All outside connections of a gripper come through one removable plate in its end wall; 400 plates are needed a year, for indoor use. From the seat's centre, the seat is 52.4 x 44.8 mm with 7.2 mm corners and 2 mm deep, with M2.5 threads on 41.2 x 34.4 mm, and the opening behind it is 41.6 mm wide from 8.7 mm below to 7.8 mm above, narrowing to 34 mm at 20.4 mm below and 19 mm at 18.3 mm above. It must hold one power plug (8 mm neck, 12.1 mm over its body, nut 10 across flats), two network sockets (10 mm neck, 16.6 mm body, nut 13 across flats) and a push-in service cap (12 mm hole, 16.5 mm head, for a 2 mm wall); both kinds of neck have a flat 0.4 mm deep, and must not turn when a cable is screwed on.

Seat depth and cap both call for 2 mm, so I cut the plate from 2 mm 304 sheet by laser. It lies flush, needs no coating, and is 0.2 mm clear of its seat all round.

The layout follows the opening, since every nut must pass into it. The two sockets have the largest nuts and go where it is widest, 12.5 mm either side of the middle; their nuts' corners reach 20 mm at most, inside the 20.8 mm edge. The power plug sits 11 mm above the centre and the cap 13.4 mm below, where the opening narrows. The tightest gap between bodies, from cap to socket, is 1.3 mm.

The holes for plug and sockets have a flat, which stops the necks turning at no extra cost in a laser cut. Play of 0.15 mm all round lets the necks in. Four 2.9 mm holes in the corners take the M2.5 screws, outside the opening.

The part in CadQuery (millimetres):

```python
"""Connector plate."""

import math

import cadquery as cq

CLEAR = {2: 2.2, 2.5: 2.9, 3: 3.4, 4: 4.5}  # ISO 273 clearance holes
PLATE_Z = 74.2
PLATE_SIZE = (52, 44.4)
PLATE_R = 7
PLATE_T = 2
PLATE_SCREW_GRID = (41.2, 34.4)
PLUG_Z, PORT_Y, PORT_Z, CAP_Z = 85.2, 12.5, 73.6, 60.8
PLUG_NECK, PORT_NECK, CAP_NECK, NECK_FLAT, NECK_PLAY = 8, 10, 12, 0.4, 0.15


def flatted(d, play=0.0):
    """A connector's neck or its hole: round, with a flat that stops it turning."""
    r = d / 2 + play
    y = r - NECK_FLAT
    x = math.sqrt(r**2 - y**2)
    return (
        cq.Workplane("XY")
        .moveTo(-x, y)
        .threePointArc((0, -r), (x, y))
        .close()
        .extrude(PLATE_T)
    )


plug_hole = flatted(PLUG_NECK, NECK_PLAY)
port_hole = flatted(PORT_NECK, NECK_PLAY)

result = (
    cq.Workplane("XY")
    .box(*PLATE_SIZE, PLATE_T, centered=(True, True, False))
    .edges("|Z")
    .fillet(PLATE_R)
    .cut(plug_hole.translate((0, PLUG_Z - PLATE_Z, 0)))
    .cut(port_hole.translate((-PORT_Y, PORT_Z - PLATE_Z, 0)))
    .cut(port_hole.translate((PORT_Y, PORT_Z - PLATE_Z, 0)))
    .faces(">Z")
    .workplane(origin=(0, 0, 0))
    .pushPoints([(0, CAP_Z - PLATE_Z)])
    .hole(CAP_NECK)
    .faces(">Z")
    .workplane(origin=(0, 0, 0))
    .rarray(*PLATE_SCREW_GRID, 2, 2)
    .hole(CLEAR[2.5])
)
```
